This is the left half of a pistol grip, split on the tool's mid-plane. Datum: the drive's front M5 thread, on that plane; x runs back, y down.

- Drive: a cheek face 16.5 mm from the mid-plane, M5 threads at x 0 and 30. Its foot, 60 mm wide, ends 12 mm above.
- Motor housing: behind the foot, from x 38 on, with a flat underside 22 mm above the datum.
- Trigger switch, 26 x 46 x 18 mm: front at x -6, centre at y 41. The trigger is 44 mm high, 16 mm wide. An 11 mm lock button comes out on your side at x 3.5, y 44.5, to 21.5 mm from the mid-plane.
- Right half: 3.5 mm tapping screws come through it at (23, 84) and (28, 130). The wires reach the switch through a slot in its rib at (31.5, 22).
- Along the split: a 6.8 mm cable forwards at y -2; a cord guard rearwards at x 84, y -1.5, 10 degrees down, its neck 11 mm and flange 14.5 mm wide.

The hand pushes with 200 N, about 75 mm down. Mains wiring lies inside. 1,000 a year.

The hand and the switch pull the shape in opposite directions. Beside the switch the grip is about 53 mm deep to leave room for terminals and wires; near its lower end it slims to about 41 mm. This half is 16.5 mm thick there, so the closed grip measures 33 mm across.

Glass-filled, flame-retardant nylon takes the push and encloses the mains. It is injection moulded with 3.5 mm walls, and everything draws along the split's normal.

At the top the half widens to 30 mm to meet the drive's foot. Two bosses reach in to the cheek, with 4 mm of material under the M5 heads, which sit in wells.

Ribs 1.6 mm thick hold the switch above, below and behind, and another rib catches the cord guard's flange, so a tug doesn't pull it out. Two bosses with 2.9 mm holes take the tapping screws. The lock button has an 11.8 mm hole in a raised collar. Recesses 1.5 mm deep at front and back are filled with soft TPE.

CAD program (CadQuery, mm):

```python
"""Left grip.

x runs back, y up and z out from the split. The origin is 12 mm ahead of the brief's datum and 78 mm above it.
GRIP_BOLTS and X_HOUSING are stations along the whole tool, on which this origin lies at X_GRIP.
"""

from math import radians, tan
import cadquery as cq

X_HOUSING = 440
X_GRIP = 390
CLEAR = {3: 3.4, 4: 4.5, 5: 5.5, 6: 6.6}
FOOT_W = 60
FOOT_Y = -66
CHEEK_OUT = 16.5
GRIP_BOLTS = (402, 432)
GRIP_BOLT_Y = -78
SADDLE = [(-54, 1, 101, 30, 3), (-76, 1, 96, 30, 3), (-88, 0, 83, 22, 8), (-98, -1, 58, 17.5, 13)]
GRIP = [SADDLE[-1], (-110, -1.5, 53, 17, 14), (-122, -1.5, 51.5, 17, 14), (-134, -1.5, 52, 17, 14), (-146, 1, 53, 17, 14), (-158, 10, 54.5, 16.5, 14), (-170, 14, 56, 16.5, 14),
        (-182, 16, 57.5, 16.5, 14), (-194, 18, 59, 16.5, 14), (-206, 19, 60.5, 16.5, 14), (-218, 14.5, 62.5, 17.5, 14), (-230, 9, 64.5, 19, 15)]
GRIP_PLAN = [(-10, -229.5), (110, -224), (110, -56.2), (X_HOUSING - X_GRIP + 0.3, -56.2), (X_HOUSING - X_GRIP + 0.3, FOOT_Y - 0.4), (-10, FOOT_Y - 0.4)]
PADS = {"front": [(-9, -208), (31, -208), (27, -152), (-9, -152)], "back": [(48, -204), (75, -204), (75, -102), (39, -102)]}
GRIP_WALL, PAD_T, GRIP_SEAT, GRIP_SCREWS = 3.5, 1.5, 20.5, [(35, -162), (40, -208)]
SWITCH_AT = (6, -119)
SWITCH = (26, 46, 18)
TRIGGER_H = 44
TRIGGER_W = 16
LOCK_AT = (9.5, -3.5)
CORD_D, LINK_D, LINK_Y = 7.5, 6.8, -76
RIB_SPAN = 38
GUARD = cq.Location((96, -76.5, 0), (0, 0, 1), -10)


def rod(d, z0, z1, at, draft=0):
    """Cylinders from z0 up to z1; with draft they narrow from z0 on."""
    height = z1 - z0
    if draft:
        solid = cq.Solid.makeCone(d / 2, d / 2 - height * tan(radians(draft)), height)
    else:
        solid = cq.Solid.makeCylinder(d / 2, height)
    return cq.Workplane("XY", origin=(0, 0, z0)).pushPoints(at).eachpoint(lambda loc: solid.moved(loc), True, combine=True)


def block(length, width, z0, z1, at, draft):
    """Blocks from z0 to z1 that widen by the draft from z0 on."""
    grow = 2 * abs(z1 - z0) * tan(radians(draft))
    solid = (
        cq.Workplane("XY")
        .rect(length, width)
        .workplane(offset=z1 - z0)
        .rect(length + grow, width + grow)
        .loft(ruled=True)
        .val()
    )
    return cq.Workplane("XY", origin=(0, 0, z0)).pushPoints(at).eachpoint(lambda loc: solid.moved(loc), True, combine=True)


def grip_plan(corners):
    return cq.Workplane("XY", origin=(0, 0, -2)).polyline(corners).close().extrude(FOOT_W, taper=0.6)


def eased(rows):
    """The rows with one more between each two, on a smooth curve."""
    before, after = ([2 * a - b for a, b in zip(*end)] for end in (rows[:2], rows[:-3:-1]))
    run = [before, *rows, after]
    middles = [[(9 * (b + c) - a - d) / 16 for a, b, c, d in zip(*run[k:k + 4])] for k in range(len(rows) - 1)]
    return [row for pair in zip(rows, middles) for row in pair] + rows[-1:]


def grip_section(row, inset):
    """The outline across the grip at one row, with its outer corners rounded."""
    y, front, back, half, r = row
    low = -1 if inset else 0
    top = half - inset
    lean = (top - low) / tan(radians(87))
    y += inset * 0.8 * (y >= GRIP[0][0])
    x0, x1 = front + inset, back - inset
    corners = [(x0, y, low), (x1, y, low), (x1 - lean, y, top), (x0 + lean, y, top)]
    wire = cq.Wire.makePolygon([cq.Vector(*p) for p in corners], close=True)
    return wire.fillet2D(max(r - inset, 1), [v for v in wire.Vertices() if v.Z > 1])


def grip_body(inset):
    """This half of the grip, or what lies inset under its skin. Inside, the saddle's slopes are moved up to keep the wall."""
    saddle = cq.Solid.makeLoft([grip_section(row, inset) for row in SADDLE], True)
    grip = cq.Solid.makeLoft([grip_section(row, inset) for row in eased(GRIP)], False)
    body = cq.Workplane(obj=saddle).union(cq.Workplane(obj=grip))
    if inset:
        return body.intersect(grip_plan([(x, y + (inset if y < -100 else 20)) for x, y in GRIP_PLAN]))
    body = body.intersect(grip_plan(GRIP_PLAN))
    return body.faces("<Y").edges().filter(lambda edge: edge.Center().z > 1).fillet(2)


def pad_zone(name):
    height = FOOT_W / 2
    outline = cq.Wire.makePolygon([cq.Vector(x, y, -0.5) for x, y in PADS[name]], close=True)
    outline = outline.fillet2D(9, outline.Vertices())
    upper = outline.offset2D(height * tan(radians(1)), "intersection")[0].translate(cq.Vector(0, 0, height))
    return cq.Workplane(obj=cq.Solid.makeLoft([outline, upper]))


SWITCH_X, SWITCH_Y = SWITCH_AT
LOCK = [(SWITCH_X + LOCK_AT[0], SWITCH_Y + LOCK_AT[1])]
GRIP_SEATS = [(x - X_GRIP, GRIP_BOLT_Y) for x in GRIP_BOLTS]


def grip_wells():
    """Screw wells and the lock button's hole, sunk from outside."""
    return rod(9.2, GRIP_SEAT, FOOT_W, GRIP_SEATS, draft=-1).union(
        rod(11.8, SWITCH[2] / 2 + 3, FOOT_W, LOCK, draft=-1)
    )


def grip_notches():
    """For trigger, link cable and bend guard, along the parting."""
    top = TRIGGER_W / 2 + 0.5
    trigger = block(22, TRIGGER_H + 1, top, top - TRIGGER_W, [SWITCH_AT], 1)
    link = cq.Workplane("YZ", origin=(-5, LINK_Y, 0)).slot2D(LINK_D + 1, LINK_D + 0.2).extrude(13)
    guard = cq.Workplane("YZ", origin=(-14, 0, 0)).circle((CORD_D + 3.5) / 2).extrude(24)
    return trigger.union(link).union(cq.Workplane(obj=guard.val().moved(GUARD)))


def grip_fittings():
    """What stands inside the grip's skin."""
    fittings = rod(12, CHEEK_OUT, FOOT_W / 2, GRIP_SEATS, draft=-1)
    fittings = fittings.union(rod(7.5, 0, FOOT_W / 2, GRIP_SCREWS, draft=-1))
    # ribs round the switch
    long_ribs = [(SWITCH_X + 25, SWITCH_Y + s * RIB_SPAN / 2) for s in (-1, 1)]
    short_ribs = [(SWITCH_X + 18, SWITCH_Y + s * (SWITCH[1] + 2) / 2) for s in (-1, 1)]
    fittings = fittings.union(block(58, 1.6, 0.5, 0.5 + FOOT_W / 2, long_ribs, 0.6))
    fittings = fittings.union(block(12, 1.6, 0.5, 0.5 + FOOT_W / 2, short_ribs, 0.6))
    # the bend guard's flange hooks behind this rib
    guard_rib = block(2.2, 22, 0, FOOT_W / 2, [(-11.7, 0)], 0.6)
    fittings = fittings.union(cq.Workplane(obj=guard_rib.val().moved(GUARD)))
    top = SWITCH[2] / 2 + 0.1
    switch = block(SWITCH[0] + 0.2, SWITCH[1] - 2, top, top - SWITCH[2], [(SWITCH_X + SWITCH[0] / 2, SWITCH_Y)], 1)
    return fittings.cut(switch)


half = grip_body(0).cut(grip_body(GRIP_WALL).cut(grip_fittings()))
pad_floor = grip_body(PAD_T)
for name in PADS:
    half = half.cut(pad_zone(name).cut(pad_floor))

result = (
    half
    .union(rod(16, SWITCH[2] / 2 + 6, 18.5, LOCK, draft=8))
    .cut(rod(2.9, 0, 13, GRIP_SCREWS, draft=0.5))
    .cut(grip_notches())
    .cut(grip_wells())
    .cut(rod(CLEAR[5], CHEEK_OUT, GRIP_SEAT, GRIP_SEATS))
)
```
